- This gear gives a tracked machine its forward drive. A pinion on a parallel shaft slides sideways into mesh with it, and out again for neutral and reverse.
- The pinion has module 3, 24 teeth and a 20 mm face. The shafts are 93 mm apart.
- The gear sits fixed on a hexagon shaft, 28 mm across flats. A spacer tube of 40 mm outside diameter bears on the face where the pinion enters; a circlip holds the other.
- From the entering face to the gearbox wall there are 28 mm.
- Shifting is done at a standstill, by a small actuator, so teeth often meet end to end.
- Torque is 78 N·m when the tracks slip, and 365 N·m if a track jams and the engine pulls its hardest.
- Runs in an oil bath; 400 a year.

Module 3 at 93 mm centres leaves 38 teeth for this gear. I match the pinion's 20 mm face; more would carry nothing.

The jam sets the strength. 365 N·m at a 57 mm pitch radius is 6.4 kN, about 310 MPa at the tooth root. Case-hardened 16MnCr5 bears that, and its hard skin stands the sliding engagement.

Square tooth ends would stop the pinion dead. On the entering face a 90 degree V is cut through each gap, which brings the teeth nearly to an edge, so they push each other aside. This costs about 2 mm of face at the flanks. The other face never meets the pinion and stays plain.

The bore is a broached hexagon with 0.2 mm of play. It takes the torque without a key, and the gear slides on by hand. It is a plain disc, 120 mm across, with no hub: spacer and circlip bear on its flat faces.

The part in build123d (millimetres):

```python
"""Forward gear."""

import math
from build123d import *

def polar(centre, r, degrees):
    return (centre[0] + r * math.cos(math.radians(degrees)), centre[1] + r * math.sin(math.radians(degrees)))


def heading(a, b):
    return math.degrees(math.atan2(b[1] - a[1], b[0] - a[0]))


def meet(a, ra, b, rb):
    """The point ra from a and rb from b, on the left of the way from a to b."""
    d = math.dist(a, b)
    return polar(a, ra, heading(a, b) + math.degrees(math.acos((ra * ra + d * d - rb * rb) / (2 * ra * d))))


def ring(centre, d, count, start=45):
    return [polar(centre, d / 2, start + 360 * k / count) for k in range(count)]


def centres(a, b):
    """The centre distance of two gears, each (module, teeth)."""
    return a[0] * (a[1] + b[1]) / 2


def meshed(a, a_at, a_turn, b, b_at):
    """How gear b is turned when its teeth lie in the gaps of gear a."""
    line = heading(a_at, b_at)
    return (line + 180 + 180 / b[1] - (a_turn - line) * a[1] / b[1]) % (360 / b[1])


INPUT = (110, 610)
AXLE = (20, 310)
DIRECTION, FORWARD, REVERSER, REVERSE = (3, 24), (3, 38), (3, 20), (3, 33)
LOW_PINION, LOW, HIGH, THIRD_PINION, CENTRAL = (3, 18), (3, 34), (3, 26), (3, 17), (3, 51)
STEER, FINAL, PTO_PINION, PTO_IDLER, PTO_GEAR = (4, 17), (4, 51), (5, 17), (5, 49), (5, 40)
BACKLASH = 0.3
SECOND = polar(INPUT, centres(DIRECTION, FORWARD), -55)
STEERING = polar(AXLE, centres(STEER, FINAL), 28)
THIRD = meet(SECOND, centres(LOW_PINION, LOW), STEERING, centres(THIRD_PINION, CENTRAL))
REVERSING = meet(INPUT, centres(DIRECTION, REVERSER), SECOND, centres(REVERSER, REVERSE))
GROOVE_D = 44
SHIFT_T = 12
SHIFT_PLAY = 0.3
POINT_DEPTH, POINT_START = 1.45, 0.3  # in modules: the V that points the ends of sliding teeth, and how far inside the pitch circle it begins
LOW_X = -102
FINAL_X = 48
STEER_X = 44
FACE, RANGE_FACE, WIDE_FACE, STEER_FACE, FINAL_FACE, CLUSTER_GAP, DOG_H = 20, 16, 24, 34, 28, 21, 8
RANGE_SHIFT = 34
HIGH_X = LOW_X + RANGE_FACE + CLUSTER_GAP + RANGE_SHIFT
HEX = 28
BIG_HEX = 32
HEX_PLAY = 0.2
ADD = Mode.ADD
CUT = Mode.SUBTRACT


def upright(face):
    return face if face.normal_at().Z > 0 else -face


def outline(points, radius=0):
    """A face from its corners, rounded by radius, or by a third number at a corner."""
    corners, runs = [Vector(p[0], p[1]) for p in points], []
    for k, p in enumerate(points):
        r, here = p[2] if len(p) > 2 else radius, corners[k]
        back, on = (corners[k - 1] - here).normalized(), (corners[(k + 1) % len(points)] - here).normalized()
        half = math.radians(back.get_angle(on)) / 2
        reach = r / math.tan(half)
        runs.append((here + back * reach, here + (back + on).normalized() * (r / math.sin(half) - r), here + on * reach) if r else (here,))
    edges = []
    for run, following in zip(runs, runs[1:] + runs[:1]):
        edges += [Edge.make_three_point_arc(*run)] if len(run) > 1 else []
        edges += [Edge.make_line(run[-1], following[0])] if (run[-1] - following[0]).length > 1e-6 else []
    return upright(Face(Wire(edges)))


def disc(d, at=(0, 0)):
    return Face(Wire.make_circle(d / 2, Plane((*at, 0))))


def hexagon(across_flats, turn=0):
    return outline(ring((0, 0), across_flats / math.cos(math.pi / 6), 6, turn))


def gear_face(module, teeth):
    """Involute teeth of 20 degrees, the first on +X."""
    pitch = module * teeth / 2
    base, tip, root = pitch * math.cos(math.radians(20)), pitch + module, pitch - 1.25 * module

    def half(r):
        roll = lambda a: math.tan(a) - a
        return math.degrees((math.pi * module / 2 - BACKLASH / 2) / 2 / pitch + roll(math.radians(20)) - roll(math.acos(min(base / r, 1))))

    blend = root + 0.45 * module  # where the hob's root fillet ends
    radii = [max(base, blend) + (tip - max(base, blend)) * f for f in (0, 0.08, 0.3, 0.62, 1)]
    corner = [(r, half(blend) + math.degrees(out * module / r)) for r, out in ((root, 0.34), (root + 0.12 * module, 0.145), (blend, 0))]
    edges, o = [], (0, 0)
    for turn in (360 * k / teeth for k in range(teeth)):
        up, down = ([polar(o, r, turn + side * half(r)) for r in radii] for side in (-1, 1))
        foot, heel = ([polar(o, r, turn + side * a) for r, a in corner] for side in (-1, 1))
        edges += [Edge.make_three_point_arc(*foot), Edge.make_spline(up), Edge.make_three_point_arc(up[-1], polar(o, tip, turn), down[-1]), Edge.make_spline(down), Edge.make_three_point_arc(*heel)]
        edges += [Edge.make_line(foot[-1], up[0]), Edge.make_line(down[0], heel[-1])] if blend < base else []
        edges.append(Edge.make_three_point_arc(heel[0], polar(o, root, turn + 180 / teeth), polar(o, root, turn + 360 / teeth - corner[0][1])))
    return upright(Face(Wire(edges)))


def pad(face, z0, z1, mode=ADD, plane=Plane.XY, taper=0):
    """Extrudes one face or several from z0 to z1 on a plane."""
    faces = [plane.offset(z0) * f for f in (face if isinstance(face, list) else [face])]
    way = plane.z_dir * (z1 - z0)
    add([Solid.extrude_taper(f if z1 > z0 else -f, way, taper) if taper else Solid.extrude(f, way) for f in faces], mode=mode)


def spin(profile, mode=ADD, plane=Plane.XY):
    """Revolves a profile of (radius, z) about a plane's normal."""
    revolve(plane.location * (Plane.XZ * outline(profile)), Axis(plane.origin, plane.z_dir), mode=mode)


def holes(points, d, z0, z1, plane=Plane.XY):
    pad([disc(d, p) for p in points], z0, z1, CUT, plane)


INPUT_TURN = 0
SECOND_TURN = meshed(DIRECTION, INPUT, INPUT_TURN, FORWARD, SECOND)
THIRD_TURN = meshed(LOW_PINION, SECOND, SECOND_TURN, LOW, THIRD)
REVERSER_TURN = meshed(DIRECTION, INPUT, INPUT_TURN, REVERSER, REVERSING)
REVERSE_TURN = meshed(REVERSER, REVERSING, REVERSER_TURN, REVERSE, SECOND)
HIGH_TURN = meshed(HIGH, SECOND, SECOND_TURN, HIGH, THIRD)
GROOVE_W = SHIFT_T + 2 * SHIFT_PLAY
DOG_X = WIDE_FACE / 2 + 0.5  # the tips of a steering pinion's dogs
STEER_GROOVE = STEER_X - 6 - GROOVE_W
HUB_END = 100  # of a final gear, against its bearing


def tip_d(gear):
    return gear[0] * (gear[1] + 2)


def point_teeth(gear, z, way):
    """A V of 90 degrees through each gap brings the teeth to an edge on the face at z, which looks up (1) or down (-1)."""
    module, teeth = gear
    wide, start = POINT_DEPTH * module + 0.1, module * (teeth / 2 - POINT_START)
    across_gap = Plane((start, 0, z), x_dir=(0, way, 0), z_dir=(1, 0, 0))
    flank = [(0, 0.1 - wide), (wide, 0.1), (0, 0.1)]
    vee_cut = Solid.extrude(across_gap * outline([*flank[:2], (-wide, 0.1)]), (2 * module, 0, 0))
    run_out = Solid.revolve(across_gap * outline(flank), 180, Axis((start, 0, 0), (0, 0, way)))
    cutter = vee_cut + run_out
    add([Rot(0, 0, 360 * (k + 0.5) / teeth) * cutter for k in range(teeth)], mode=CUT)


def gear_piece(blank, teeth, hexed=0, clock=0, lightened=0, pointed=()):
    """blank: the turned profile; teeth: (gear, z0, z1) for each row; hexed: the shaft's size; lightened: the circle of six 40 mm holes; pointed: (gear, z, way) for each entering face."""
    with BuildPart() as part:
        spin(blank)
        for gear, z0, z1 in teeth:
            pad(disc(tip_d(gear) + 2).cut(gear_face(*gear)).faces(), z0, z1, CUT)
        for end in pointed:
            point_teeth(*end)
        if hexed:
            pad(hexagon(hexed + HEX_PLAY, clock), -100, 100, CUT)
        if lightened:
            holes(ring((0, 0), lightened, 6, 30), 40, -100, 100)
    return part.part


def blank(z, *steps, bore):
    points = [(bore / 2, z)]
    for d, end in steps:
        points += [(d / 2, z), (d / 2, end)]
        z = end
    return [*points, (bore / 2, z)]


DOG_RING = (44, 56)
IDLER_HUB, TAKE_OFF_HUB, CLUSTER_W = (-6, 32), (-3, 52), 2 * RANGE_FACE + CLUSTER_GAP
GEARS = {  # name: blank, rows of teeth, and the rest
    "Direction pinion": (blank(-GROOVE_W - 6, (54, -GROOVE_W), (GROOVE_D, 0), (tip_d(DIRECTION), FACE), bore=BIG_HEX), [(DIRECTION, 0, FACE)],
                         dict(hexed=BIG_HEX, pointed=[(DIRECTION, 0, -1), (DIRECTION, FACE, 1)])),
    "Forward gear": (blank(0, (tip_d(FORWARD), FACE), bore=HEX), [(FORWARD, 0, FACE)], dict(hexed=HEX, pointed=[(FORWARD, 0, -1)])),
    "Reverse gear": (blank(0, (tip_d(REVERSE), FACE), bore=HEX), [(REVERSE, 0, FACE)], dict(hexed=HEX, clock=SECOND_TURN - REVERSE_TURN)),
    "Reverse idler": (blank(0, (tip_d(REVERSER), FACE), bore=24), [(REVERSER, 0, FACE)], dict(pointed=[(REVERSER, FACE, 1)])),
    "Range cluster": (blank(0, (tip_d(LOW_PINION), RANGE_FACE), (GROOVE_D, RANGE_FACE + CLUSTER_GAP), (tip_d(HIGH), CLUSTER_W), bore=HEX),
                      [(LOW_PINION, 0, RANGE_FACE), (HIGH, RANGE_FACE + CLUSTER_GAP, CLUSTER_W)], dict(hexed=HEX, pointed=[(LOW_PINION, 0, -1), (HIGH, CLUSTER_W, 1)])),
    "Low gear": (blank(0, (tip_d(LOW), RANGE_FACE), bore=HEX), [(LOW, 0, RANGE_FACE)], dict(hexed=HEX, pointed=[(LOW, RANGE_FACE, 1)])),
    "High gear": (blank(0, (tip_d(HIGH), RANGE_FACE), (42, -DOG_X - HIGH_X), bore=HEX), [(HIGH, 0, RANGE_FACE)], dict(hexed=HEX, clock=THIRD_TURN - HIGH_TURN, pointed=[(HIGH, 0, -1)])),
    "Third pinion": (blank(-DOG_X, (tip_d(THIRD_PINION), DOG_X), bore=HEX), [(THIRD_PINION, -DOG_X, DOG_X)], dict(hexed=HEX)),
    "Central gear": (blank(-WIDE_FACE / 2 - DOG_H, (DOG_RING[1], -WIDE_FACE / 2), (tip_d(CENTRAL), WIDE_FACE / 2), (DOG_RING[1], WIDE_FACE / 2 + DOG_H), bore=34), [(CENTRAL, -WIDE_FACE / 2, WIDE_FACE / 2)], {}),
    "Steering pinion": (blank(DOG_X, (DOG_RING[1], STEER_GROOVE), (GROOVE_D, STEER_GROOVE + GROOVE_W), (DOG_RING[1], STEER_X), (tip_d(STEER), STEER_X + STEER_FACE), bore=34), [(STEER, STEER_X, STEER_X + STEER_FACE)], {}),
    "Final gear": (blank(0, (tip_d(FINAL), FINAL_FACE), (64, HUB_END - FINAL_X - 2), (51, HUB_END - FINAL_X), bore=38), [(FINAL, 0, FINAL_FACE)], dict(lightened=130)),
    "Take-off pinion": (blank(0, (tip_d(PTO_PINION), WIDE_FACE), (GROOVE_D, WIDE_FACE + GROOVE_W), (54, WIDE_FACE + GROOVE_W + 6), bore=BIG_HEX), [(PTO_PINION, 0, WIDE_FACE)],
                        dict(hexed=BIG_HEX, pointed=[(PTO_PINION, 0, -1)])),
    "Take-off idler": (blank(IDLER_HUB[0], (80, 0), (tip_d(PTO_IDLER), WIDE_FACE), (80, IDLER_HUB[1]), bore=56), [(PTO_IDLER, 0, WIDE_FACE)], dict(lightened=156, pointed=[(PTO_IDLER, WIDE_FACE, 1)])),
    "Take-off gear": (blank(TAKE_OFF_HUB[0], (41, 0), (tip_d(PTO_GEAR), WIDE_FACE), (60, TAKE_OFF_HUB[1]), bore=35), [(PTO_GEAR, 0, WIDE_FACE)], dict(lightened=120)),
}
name = "Forward gear"

profile, teeth, rest = GEARS[name]

result = gear_piece(profile, teeth, **rest)
```
